Rain must not get past a small hinged door on the side wall of an outdoor charger, rated IP54 from −35 to +55 °C, and this seal closes the joint. Measured from the centre of the door's opening, the fixed rim is 57.4 × 73.4 mm inside and 61.3 × 77.3 outside; the door's recess over it has a flat floor of 66.7 × 82.7, which stands 1.9 mm off the rim when the door is latched. The seal travels with the door, whose hinge has a few tenths of a millimetre of play, and must clear a lock housing in the recess that reaches down to y −28; 20,000 a year are needed.

A rim only 2 mm wide has to find the seal every time, although the door never shuts in quite the same place. The seal is therefore a flat frame 6.5 mm wide, 66 × 82 outside and 53 × 69 inside. It overlaps the rim by 2.2 mm or more on both sides, far more than the hinge's play, and still lies on the flat of the recess. Its lower inner edge is at y −34.5, about 6 clear of the lock housing.

The material is closed-cell EPDM foam, which does not soak up water and stays elastic in frost. At 3 mm thick it is squeezed to 1.9, or 37 %, which also takes up unevenness between door and rim.

A flat frame needs no mould: a steel-rule die cuts it from sheet in one stroke.

The part in build123d (millimetres):

```python
"""Door gasket."""

from build123d import *

POLE = 18
POLE_SCREW_Y = 35
POLES = [(k - 1.5) * POLE for k in range(4)]
SIDE_OPENING_R = 4
SIDE_OPENING = (2 * (POLES[-1] + SIDE_OPENING_R), 2 * (POLE_SCREW_Y + SIDE_OPENING_R))
DOOR_FOAM_T = 3
CUT = Mode.SUBTRACT


def rounded(size, radius=0, plane=Plane.XY, at=(0, 0)):
    with BuildSketch(plane) as sketch:
        with Locations(at):
            RectangleRounded(*size, radius) if radius else Rectangle(*size)
    return sketch.sketch


def grown(size, margin):
    return size[0] + 2 * margin, size[1] + 2 * margin


def pad(size, z0, z1, at=(0, 0), radius=0, draft=0, mode=Mode.ADD):
    """A rectangular pad, rib or pocket of that size at z0, narrowing toward z1."""
    plane = Plane((*at, z0), x_dir=(1, 0, 0), z_dir=(0, 0, z1 - z0))
    extrude(rounded(size, radius, plane), abs(z1 - z0), taper=draft, mode=mode)


def pocket(size, z0, z1, at=(0, 0), radius=0, draft=0):
    pad(size, z0, z1, at, radius, draft, CUT)


with BuildPart() as part:
    pad(grown(SIDE_OPENING, 2), 0, DOOR_FOAM_T, radius=6)
    pocket(grown(SIDE_OPENING, -4.5), 0, DOOR_FOAM_T, radius=2)

result = part.part
```
